The steel front of a fan module needs a coloured, wipeable facing that hides the plate's surface.

Positions are from the module's centreline and underside.
- The plate reaches from x −45.7 to 45.7 and z 0.3 to 40.7. An ear at the lower right extends it to x 58.7, up to z 15.4. Corners are rounded 1.5 mm.
- Its air window, 66 x 34 mm, is centred at z 20.5 and must stay clear.
- A handle of 4 mm rod is fitted afterwards, its legs at x −39.2, z 9 and 32.
- A lamp holder with a 6.3 mm barrel and an 8 mm bezel sits at x 39.2, z 24.2. Its bezel clamps the facing, and its clip has 0.3 mm of grip left for it.
- A 7 mm round ferrule already stands at x 53.4, z 7.6.
- Hands and tools touch it; exhaust air reaches 50 °C.
- 50,000 a year.

Polycarbonate film, 0.25 mm thick with its adhesive, fits within the lamp clip's 0.3 mm and stands 50 °C air. It is self-adhesive and cut in one stroke on a steel-rule die, a cheap tool for a flat part.

The outline stays 0.3 mm inside the plate's edge, so small errors in placing do not leave film overhanging where it could be caught and peeled. Its corners are rounded 1.5 mm for the same reason.

Each hole clears what passes through it. The handle's legs get 5 mm holes. The ferrule gets 8.2 mm, since the film must drop over it by hand. The lamp's hole is 7 mm, so the 8 mm bezel still covers its edge by 0.5 mm all round. The window is 66.6 x 34.6 mm, which keeps its edge 0.3 mm back from the plate's all round: with a window of the plate's own size, film laid 0.3 mm off would hang that far into the air window. The bars above and below it are 2.6 mm wide; the narrowest web, 0.9 mm, lies between the ferrule's hole and the film's outer edge on the ear.

The part in CadQuery (millimetres):

```python
"""Overlay, lying flat: y is the height above the module's underside (the brief's z), and z runs outward from the plate."""

import cadquery as cq

W = 92
H = 41
EDGE_R = 0.5
FILM_INSET = 0.6
FILM = 0.25
EAR_X, EAR_Z, PLATE_R = 59, 15.7, 1.5
WINDOW_W, WINDOW_H = 66.6, 34.6  # its edge stays 0.3 back from the plate's 66 x 34 window
HANDLE_X = -39.2
HANDLE_SPAN = 23
HANDLE_D = 4
HANDLE_AT = [(HANDLE_X, H / 2 + s * HANDLE_SPAN / 2) for s in (-1, 1)]
LAMP_AT = (39.2, 24.2)
LAMP_HOLE = 6.4
SCREW_AT = (53.4, 7.6)
FERRULE_D = 7


def face_outline(inset):
    """Corners of the film, with its ear; inset counts from the 92 x 41 face, inside which the plate itself stays 0.3."""
    left, right, top = inset - W / 2, W / 2 - inset, H - inset
    return [(left, inset), (EAR_X - inset, inset), (EAR_X - inset, EAR_Z - inset), (right, EAR_Z - inset), (right, top), (left, top)]


def face_sheet(inset, thickness, handle_hole, lamp_hole, screw_hole):
    sheet = (
        cq.Workplane("XY")
        .polyline(face_outline(inset))
        .close()
        .extrude(thickness)
        .edges("|Z")
        .fillet(PLATE_R)
    )
    window = (
        cq.Workplane("XY")
        .center(0, H / 2)
        .rect(WINDOW_W, WINDOW_H)
        .extrude(thickness)
        .edges("|Z")
        .fillet(EDGE_R)
    )
    sheet = sheet.cut(window)
    for places, d in ((HANDLE_AT, handle_hole), ([LAMP_AT], lamp_hole), ([SCREW_AT], screw_hole)):
        sheet = sheet.faces(">Z").workplane(origin=(0, 0, 0)).pushPoints(places).hole(d)
    return sheet


OVERLAY_HOLES = (HANDLE_D + 1, LAMP_HOLE + 0.6, FERRULE_D + 1.2)

result = face_sheet(FILM_INSET, FILM, *OVERLAY_HOLES)
```
